An air spring for a laboratory table needs one fixed piece that limits its travel both ways. It is screwed onto a 64 mm spacer with a 16 mm air bore, by four M5 screws on a 33 mm circle whose heads must not stand proud. From below, a lid with a 70 mm opening, chamfered 0.5 mm, rises against it with 2.7 kN, up to 3 mm off centre; from above, a rubber buffer 40 mm across lands on it with 1.7 kN. Air must still flow from the chamber into the spacer's bore, which leads down to a damping tank, while the buffer rests there. The surrounding chamber leaves a circle of 82 mm at full sway. Plan for 600 a year.

The lid has to catch even when it is fully off centre. A diameter of 80 mm overlaps the lid's flat face by 4.5 mm, so 1.5 mm remain on the far side after 3 mm of sway, and the disk still clears the 82 mm circle.

The resting buffer would shut the air bore. A slot 8 mm wide and 56 mm long runs across the middle, 8 mm beyond the buffer at each end, and leads the air in under it. The four countersinks sit at 45° to the slot, with about 2 mm of steel between.

The slot's line is the weakest section: 12 mm of steel at each end, 5 mm thick. With the lid bearing evenly, the moment is 1,350 x (23.9 - 11.7) = 16.5 N·m, which gives about 165 MPa against a yield of 235. Contact on one side only should be tested. The disk is laser cut from S235, countersunk and zinc plated.

The part in OpenSCAD (millimetres):

```openscad
// Stop disk.

$fn = 96;

AIRWAY_D = 8;
DISK_D = 80;
DISK_T = 5;
BUFFER_D = 40;
PISTON_CIRCLE = 33;
CLEAR = [[3, 3.4], [4, 4.5], [5, 5.5], [6, 6.6], [8, 9]];
SINK = 2.24;  // an ISO 10642 head, in diameters
eps = 0.01;

DISK_SCREWS = [for (k = [0:3]) 45 + k * 360 / 4];

// A slot along x, centred, by its overall length and width.
module slot(length, width) {
    hull()
        for (side = [-1, 1])
            translate([side * (length - width) / 2, 0])
                circle(d = width);
}

// A clearance hole below z = 0 for an ISO 10642 screw.
module countersunk(d, depth) {
    r = lookup(d, CLEAR) / 2;
    head = SINK * d / 2;
    rotate_extrude()
        polygon([
            [0, eps],
            [0, -depth - eps],
            [r, -depth - eps],
            [r, r - head],
            [head + eps, eps]
        ]);
}

difference() {
    linear_extrude(DISK_T)
        difference() {
            circle(d = DISK_D, $fn = 192);
            slot(BUFFER_D + 2 * AIRWAY_D, AIRWAY_D);  // longer than the buffer, so the tank fills while the top rests
        }
    for (a = DISK_SCREWS)
        rotate([0, 0, a])
            translate([PISTON_CIRCLE / 2, 0, DISK_T])
                countersunk(5, DISK_T);
}
```
